A vertical ball screw lifts a saw's head. Its two ends run in housings on the moving ram, and one design should serve both.

- The screw's axis lies 38 mm from the ram's milled pads.
- Each pad offers M10 threads at 52 mm and 8 mm dowels at 70 mm to either side of the axis, in one level row. The threads begin 5 mm behind the pad's face. The dowels stand out 12 mm.
- The upper end has two 7206 bearings (30 x 62 x 16 each), which take 10 kN both ways, 19 kN at peak. A bolted retainer closes them in. The lower end has one 6206 of the same size, free to float.
- Two rubber buffers with M8 studs, 9 mm long, hang 68 mm to either side of the axis and face the nut.
- A fixed plate passes 42 mm from the axis, on the side away from the pads. An M12 proximity switch of 6 mm range stands 2 mm out of it, 72 mm to one side of the axis, and must sense the upper housing.
- 120 a year.

Two bearings need 32 mm of bore, and a lip must stop them on one side. Bore and an 8 mm lip make the housing 40 mm high. At 19 kN the lip sees 19,000 / (π x 62 x 8) = 12 MPa in shear. The retainer, on four M8 threads, takes the other direction.

A bore of the full 32 mm doesn't hold the pair without play. Each bearing may be 0.12 mm narrower than its nominal 16 mm, so under a flat retainer the pair can shift by up to 0.24 mm when the load reverses. Each upper pair is therefore measured first. Its housing's top is then milled flat in one setting with the bore, which is finished 0.02 to 0.05 mm shallower than the pair, so that the retainer presses on the outer ring. The model shows the bore for a pair of nominal width, 31.97 mm deep. A new pair in service is measured too, and shims make up the difference.

The block is S355, sawn from flat bar to 170 mm long. Its foot is ground first, and the 62 mm bore is then made from it, because the 38 mm height sets the screw's alignment. The far side ends 36.6 mm from the axis, 5.4 mm short of the passing plate and 3.4 mm short of its switch, so the M10 heads are sunk 16 mm.

Dowel holes 16 mm deep in the foot bring it back to the same place after service. The single lower bearing uses the same bore with room to float.

The model, in build123d:

```python
"""Bearing housing."""

import math
from build123d import *

GRIND = 0.4  # comes off a housing's foot
GROUND = 24
SEAT_T = 25
LEAD_IN = 1
PITCH = {3: 0.5, 4: 0.7, 5: 0.8, 6: 1, 8: 1.25, 10: 1.5, 12: 1.75, 16: 2, 20: 2.5}
CORE = {3: 2.5, 4: 3.3, 5: 4.2, 6: 5, 8: 6.8, 10: 8.5, 12: 10.2, 16: 14, 20: 17.5}
CLEAR = {3: 3.4, 4: 4.5, 5: 5.5, 6: 6.6, 8: 9, 10: 11, 12: 13.5, 16: 17.5}
GUIDE_H = {35: 55, 30: 45}
BRIDGE_Y = 1400
GIRDER_W = 250
X_SEAT_Y = -GIRDER_W / 2 - SEAT_T
SADDLE_BACK = X_SEAT_Y - GUIDE_H[35]
SADDLE_FACE = SADDLE_BACK - GROUND
C_Y = 930
RAM_DY = BRIDGE_Y - C_Y
Z_SEAT_Y, Z_SEAT_W = SADDLE_FACE - GUIDE_H[30] + RAM_DY, 40
RAM_BACK = Z_SEAT_Y - Z_SEAT_W
SCREW_Y = 199
HOUSING_HALF, HOUSING_H, HOUSING_LIP, HOUSING_BOLT_X, HOUSING_SINK, Z_BUFFER_X = 85, 40, 8, 52, 16, 68
HOUSING_PAD_T = 5
PAIR_PROUD = 0.03  # the upper pair stands so far out of its bore, for the retainer to press on
HOUSING_D = 75 - GRIND
HOUSING_DOWEL_X = 70
HOUSING_FOOT = RAM_BACK + HOUSING_PAD_T - SCREW_Y
RETAINER_SPOTS = [(x, y) for x in (-34, 34) for y in (-26, 26)]
OVER = Rot(180, 0, 0)
SIDES = (-1, 1)
CUT = Mode.SUBTRACT


def at_y(y):
    """The plane of (x, z), looking to the front."""
    return Plane.XZ.offset(-y)


def at_z(z):
    return Plane.XY.offset(z)


def block(x0, x1, y0, y1, z0, z1, mode=Mode.ADD):
    with Locations(((x0 + x1) / 2, (y0 + y1) / 2, (z0 + z1) / 2)):
        Box(abs(x1 - x0), abs(y1 - y0), abs(z1 - z0), mode=mode)


def rounds(plane, spots, d, height, mode=Mode.ADD):
    """Cylinders that stand on the plane; a negative height hangs them under it."""
    with Locations(*[plane.location * Pos(u, v, height / 2) for u, v in spots]):
        Cylinder(d / 2, abs(height), mode=mode)


def holes(plane, spots, d, depth):
    """Holes into the plane; a negative depth drills them from its other side."""
    rounds(plane, spots, d, -depth, CUT)


def tapped(plane, spots, d, depth):
    """Blind threads, drilled three pitches deeper."""
    holes(plane, spots, d, depth)
    holes(plane, spots, CORE[d], depth + math.copysign(3 * PITCH[d], depth))


def counterbored(plane, spots, d, depth, sink):
    holes(plane, spots, CLEAR[d], depth)
    holes(plane, spots, {6: 11, 8: 15, 10: 18}[d], math.copysign(sink, depth))


def bore(plane, spot, d, depth):
    """An H7 bore with a lead-in at its mouth."""
    holes(plane, [spot], d, depth)
    with Locations(plane.location * Pos(*spot) * (OVER if depth > 0 else Pos())):
        Cone(d / 2 + LEAD_IN, d / 2, LEAD_IN, align=(Align.CENTER, Align.CENTER, Align.MIN), mode=CUT)


HOUSING_BOLTS = [(s * HOUSING_BOLT_X, HOUSING_H / 2) for s in SIDES]
HOUSING_DOWELS = [(s * HOUSING_DOWEL_X, HOUSING_H / 2) for s in SIDES]

foot = HOUSING_FOOT
with BuildPart() as housing:
    block(-HOUSING_HALF, HOUSING_HALF, foot, foot + HOUSING_D, 0, HOUSING_H)
    # Two 7206, or one 6206. For the two, the depth is finished to their measured width, less 0.02 to 0.05
    bore(at_z(HOUSING_H), (0, 0), 62, HOUSING_H - HOUSING_LIP - PAIR_PROUD)
    holes(at_z(HOUSING_H), [(0, 0)], 54, HOUSING_H)
    counterbored(at_y(foot + HOUSING_D), HOUSING_BOLTS, 10, -HOUSING_D, HOUSING_SINK)
    holes(at_y(foot), HOUSING_DOWELS, 8, 16)
    tapped(at_z(HOUSING_H), RETAINER_SPOTS, 8, 18)
    tapped(Plane.XY, [(s * Z_BUFFER_X, 0) for s in SIDES], 8, -13)

result = housing.part
```
